The top of a robot's upper arm: it joins the arm tube to the bearings and servo that twist the arm about its length.

- Datum: the shoulder joint; depths are measured down the arm's axis.
- Bearings: two, 37 mm outside and 7 mm wide, with lower faces at 52 and 66.
- Servo: output face at 68, on the axis. The case starts at 72 and is 34 deep and 28.5 wide; it runs from 11.25 mm in front of the axis to 35.25 behind. Its side threads are M2.5, at depth 97.5, on the axis and 29.25 mm behind it.
- Arm tube: 25 mm outside, starts at 110, M4 cross bolt at 121.
- Loads: 28 N m bending if the arm is blocked and the shoulder drive gives its peak; 4.4 N m twist at stall.
- Room: 32 mm to each side, 38 in front, 40 behind.
- 40 a year.

A round housing, a square servo and a round tube meet on one axis. Sintered PA12 makes the change of shape in one piece; milled, it would be mostly chips.

The bearings sit in a 37.3 mm bore, which leaves 0.15 mm all round for adhesive, as a sintered bore is not round enough to press. The lower bearing rests on a 1.5 mm ledge. The housing is 47 mm across, with 4.85 mm walls. The bearings' centres are 14 mm apart, so a blocked arm loads each with up to 28 / 0.014 = 2,000 N, about 8 MPa on the nylon.

A slot under the ledge lets the servo slide in from behind. Walls 2.9 mm thick hold its sides, a 5 mm wall closes the front, and the floor is 4 mm thick over the tube's end and 9 mm round the tube.

The side walls alone would be too weak for a blocked arm. At depth 89 they meet the housing in two strips of 2.9 by 28.5 mm, and 28 N m fore and aft would give 28,000 / (2 x 2.9 x 28.5² / 6) = 36 MPa at a sharp corner, where sintered PA12 breaks at about 48. So the front wall, from 11.5 to 16.5 mm in front of the axis and from depth 69 to 110, is joined to the housing, both side walls and the floor; that brings the stress at depth 89 down to about 18 MPa. It stands 0.25 mm clear of the servo and 1 mm below its output face.

The floor is sized by the same load. Behind the axis it carries the sleeve almost alone, and the rear half of the sleeve, 14.3 mm in mean radius, pulls on it with 2 x 28,000 / (3.14 x 14.3) = 1,250 N. Taken as a strip 16 mm wide across the 28.7 mm between the side walls, a floor of 4 mm throughout would see 1,250 x 28.7 / 8 / (16 x 4² / 6) = 105 MPa. Round the tube the floor therefore goes on down to depth 115, over its full width and length. At 9 mm thick it sees about 21 MPa, and it stays clear of the cross bolt's head and nut.

From depth 110, a sleeve takes 22 mm of the tube, with flats sunk for the cross bolt's head and nut.

The model, in build123d:

```python
"""Twist socket."""

from collections import namedtuple
from functools import cache
from build123d import *

X = Vector(1, 0, 0)
Z = Vector(0, 0, 1)
SIDES = {"left": 1, "right": -1}
CLEAR = {2: 2.4, 2.2: 2.6, 2.5: 2.9, 2.9: 3.3, 3: 3.4, 4: 4.5, 5: 5.5, 6: 6.6, 8: 9, 10: 11}
LEAD_IN, PLAY = 0.5, 0.3


def block(x0, x1, y0, y1, z0, z1):
    return Solid.make_box(abs(x1 - x0), abs(y1 - y0), abs(z1 - z0), Plane((min(x0, x1), min(y0, y1), min(z0, z1))))


def rod(start, way, d, length):
    """A cylinder from start along way: added it is a boss, subtracted a hole."""
    return Solid.make_cylinder(d / 2, length, Plane(Vector(start), z_dir=way))


def turned(profile, start=(0, 0, 0), way=Z):
    """A solid of revolution from (radius, height) corners, standing at start."""
    return Solid.revolve(Face(Wire.make_polygon([(r, 0, h) for r, h in profile])), 360, Axis.Z).moved(at(start, way))


def seat(start, way, d, depth):
    """A bore with a lead-in."""
    return turned([(0, 0), (d / 2 + LEAD_IN, 0), (d / 2, LEAD_IN), (d / 2, depth), (0, depth)], start, way)


def at(origin, z=Z, x=None):
    return Location(Plane(Vector(origin), x_dir=x, z_dir=z))


def cut(*tools):
    add(list(tools), mode=Mode.SUBTRACT, clean=False)


def join(*solids):
    add(list(solids), clean=False)


BEARINGS = {"684": (4, 5.6, 9, 4), "608": (8, 12.5, 22, 7), "6804": (20, 23.8, 32, 7), "6805": (25, 28.8, 37, 7)}  # bore, inner ring, outside, width
BOND = 0.3
Bus = namedtuple("Bus", "wide long deep nose horn circle screw idler")
BUS = {"Elbow": Bus(33.5, 58.5, 44, 13.75, 26, 20, 2.5, True), "Twist": Bus(28.5, 46.5, 34, 11.25, 20.5, 16, 2, False),
       "Forearm": Bus(20, 34, 26, 9.5, 16, 12, 2, False), "Wrist": Bus(20, 34, 26, 9.5, 16, 12, 2, True)}
HORN, CRADLE, CRADLE_PLAY = 4, 3, 0.1


def side_holes(bus, which="all"):
    """Tapped M2.5 holes in the +x side of a bus servo: all, the far pair or the low pair."""
    far, low, high = bus.long - bus.nose - 6, -HORN - 0.75 * bus.deep, -HORN - 0.25 * bus.deep
    pairs = {"far": [(far, low), (far, high)], "low": [(far, low), (0, low)], "all": [(far, low), (far, high), (0, low), (0, high)]}
    return [Vector(bus.wide / 2, y, z) for y, z in pairs[which]]


def both_sides(points):
    return [(Vector(side * p.X, p.Y, p.Z), side * X) for p in points for side in SIDES.values()]


TWIST = Pos(0, 0, -68)
TWIST_BEARINGS, TWIST_HOUSING = (-52, -66), 47  # their lower faces; they carry the arm, and the servo only turns it
TUBE_D = 25
TUBE_TOP = -110
SLEEVE_L = 22
SLEEVE_WALL = 3.5
TUBE_BOLT = 11
SPOT_FACE = 1.25
FRONT_WALL, FRONT_PLAY, FLOOR_END = 5, 0.25, -115  # front wall and thick floor carry a blocked arm's bending past the servo


def cradle(bus, which):
    """Walls and floor round a bus servo, in the servo's frame: under it for a twist, round its far end for a bend."""
    x, far, back = bus.wide / 2, bus.long - bus.nose, -HORN - bus.deep
    y0, y1, z0, z1 = (-bus.nose, far, back - 4, back + bus.deep / 2) if which == "low" else (far - 11, far + 5, back, -HORN)
    return block(-x - CRADLE, x + CRADLE, y0, y1, z0, z1).cut(block(-x - CRADLE_PLAY, x + CRADLE_PLAY, -bus.nose, far, back, 0), *(rod(p, way, CLEAR[2.5], CRADLE) for p, way in both_sides(side_holes(bus, which))))


def sleeve(start, way, d, bolt, bolt_d, length=SLEEVE_L):
    """A socket for a tube that ends at start, with its cross bolt."""
    outside, start = d + 2 * SLEEVE_WALL, Vector(start)
    spots = [rod(start + way * bolt + side * (outside / 2 - SPOT_FACE) * X, side * X, 2.3 * bolt_d, 3) for side in SIDES.values()]
    return rod(start - way, way, outside, length + 1).cut(seat(start + way * length, -way, d + PLAY, length), rod(start + way * bolt - outside * X, X, CLEAR[bolt_d], 2 * outside), *spots)


@cache
def make_twist_socket():
    """The servo slides in from behind, under the housing of the two bearings."""
    *_, outside, wide = BEARINGS["6805"]
    bus, (upper, lower) = BUS["Twist"], TWIST_BEARINGS
    x, top, foot = bus.wide / 2 + CRADLE_PLAY, upper + wide, TWIST.position.Z - HORN - bus.deep / 2
    outer, front, floor = bus.wide / 2 + CRADLE, -bus.nose - FRONT_PLAY, TWIST.position.Z - HORN - bus.deep
    wall = block(-outer, outer, front - FRONT_WALL, -bus.nose, TWIST.position.Z - 1, TUBE_TOP).cut(block(-x, x, front, 0, 0, floor))
    # The hole in the thick floor ends inside the sleeve's wall, clear of the tube
    base = block(-outer, outer, front, bus.long - bus.nose, TUBE_TOP, FLOOR_END).cut(rod(TUBE_TOP * Z, -Z, TUBE_D + SLEEVE_WALL, TUBE_TOP - FLOOR_END))
    with BuildPart() as socket:
        add(rod(top * Z, -Z, TWIST_HOUSING, top - foot))
        cut(block(-x, x, -40, 40, lower - 1.5, foot), seat(top * Z, -Z, outside + BOND, top - lower), rod(top * Z, -Z, outside - 4, top - lower + 2))
        join(cradle(bus, "low").moved(TWIST), sleeve(TUBE_TOP * Z, -Z, TUBE_D, TUBE_BOLT, 4), wall, base)
    return socket.part


result = make_twist_socket()
```
